On each side of a robot's forearm a belt drive runs outside the casting and needs a closed, sealed cover.

1. The forearm's face is flat, 112 mm wide, with round ends about two centres 378 mm apart. Datum is the front centre.
2. Twelve M4 threads: at 0, 94.5, 189, 283.5 and 378 mm along, 51.5 mm to each side; and one on the centre line 51.5 mm beyond each end centre.
3. The gasket's window reaches 45.5 mm from the centre line.
4. Pulleys and belt stand 15.3 mm above the cover's seat, within 18 mm of the centre line.
5. The cover may be knocked against fixtures, and it swings with the arm, so it should be light and have no sharp edges.
6. IP54, coolant mist.
7. Both sides take the same cover; 800 a year.

A shallow dish that must stand knocks suits an aluminium casting. Pressed sheet would be lighter, but 800 a year is little to pay for a press tool of this length. In sand the dish draws straight off the pattern, as its sides slope inward from the rim to the roof.

It is 490 mm long, 112 wide and 21 high. The hollow is 17.5 mm deep, so the pulleys clear the roof by 2.2 mm, and the roof is 3.5 mm thick.

The underside is faced for the gasket, with a land over 10 mm wide. At each of the twelve screws a 10 mm notch is milled down to a 6 mm skirt. Heads then sit low and screws stay short. About 2 mm of wall remains between notch and hollow. A round notch would reach 0.7 mm past the cover's side, and leave a point of about 30°, 1 mm high, on each side of its mouth, so each notch runs out through the side at its full 10 mm width. The outer edges left by machining are rounded by 0.5 mm. A rounding cutter does this along the rim. The edges of the notches climb the slope, so they are rounded with a file, and the model leaves them sharp.

The model, in CadQuery:

```python
"""Side cover."""

import cadquery as cq

CLEAR = {3: 3.4, 4: 4.5, 5: 5.5, 6: 6.6, 8: 9, 10: 11, 12: 13.5, 16: 17.5}
PRINT = 30  # the hollow is drawn half this far out of its opening


def grid(us, vs):
    return [(u, v) for u in us for v in vs]


FOREARM_R = 56
FOREARM_SPAN = 378
COVER_SKIRT = 6
COVER_H = 21
COVER_FACE_R = 38
COVER_WALL = 3.5
COVER_RIM_R = 44.5
COVER_NOTCH = 10
COVER_EDGE = 0.5  # the round on the outer edges left by machining
COVER_BOLTS = [*grid([FOREARM_SPAN * k / 4 for k in range(5)], (-51.5, 51.5)), (-51.5, 0), (FOREARM_SPAN + 51.5, 0)]


def stadium(level, radius):
    return (
        cq.Workplane("XY", origin=(0, 0, level))
        .moveTo(0, -radius)
        .lineTo(FOREARM_SPAN, -radius)
        .tangentArcPoint((radius, radius))
        .tangentArcPoint((-radius, radius))
        .lineTo(0, radius)
        .tangentArcPoint((-radius, -radius))
        .tangentArcPoint((radius, -radius))
        .close()
        .val()
    )


def lofted(sections):
    return cq.Workplane(obj=cq.Solid.makeLoft([stadium(z, r) for z, r in sections], True))


def side_cover_skin():
    return lofted([(-2, FOREARM_R + 0.1), (COVER_SKIRT + 1, FOREARM_R - 0.2), (COVER_H - 1.5, COVER_FACE_R + 3), (COVER_H, COVER_FACE_R - 1)])


def side_cover_rooms():
    return lofted([(-PRINT / 2, COVER_RIM_R + 1), (COVER_SKIRT + 2, COVER_RIM_R), (COVER_H - COVER_WALL, COVER_FACE_R - 2)])


def cover_notches():
    """The notches, each from its screw out through the side at full width."""
    out = COVER_NOTCH / 2
    sides = [(u, v + out if v > 0 else v - out) for u, v in COVER_BOLTS if v]
    ends = [(u + out if u > 0 else u - out, v) for u, v in COVER_BOLTS if not v]
    floor = cq.Workplane("XY", origin=(0, 0, COVER_SKIRT))
    height = COVER_H - COVER_SKIRT
    return (
        floor.pushPoints(sides).slot2D(2 * COVER_NOTCH, COVER_NOTCH, 90).extrude(height)
        .union(floor.pushPoints(ends).slot2D(2 * COVER_NOTCH, COVER_NOTCH).extrude(height))
    )


def make_side_cover():
    rim_stock = (
        cq.Workplane("XY", origin=(FOREARM_SPAN / 2, 0, -2))
        .rect(FOREARM_SPAN + 2 * (FOREARM_R + 4), 2 * (FOREARM_R + 4))
        .extrude(2)
    )
    holes = cq.Workplane("XY").pushPoints(COVER_BOLTS).circle(CLEAR[4] / 2).extrude(COVER_SKIRT + 1)
    cover = (
        side_cover_skin()
        .cut(side_cover_rooms())
        .cut(rim_stock)
        .cut(cover_notches())
        .cut(holes)
    )
    # The rim's outer edge; those of the notches are filed round by as much, and drawn sharp
    rim = cover.faces("<Z").val().outerWire().Edges()
    return cover.newObject(rim).fillet(COVER_EDGE)


result = make_side_cover()
```
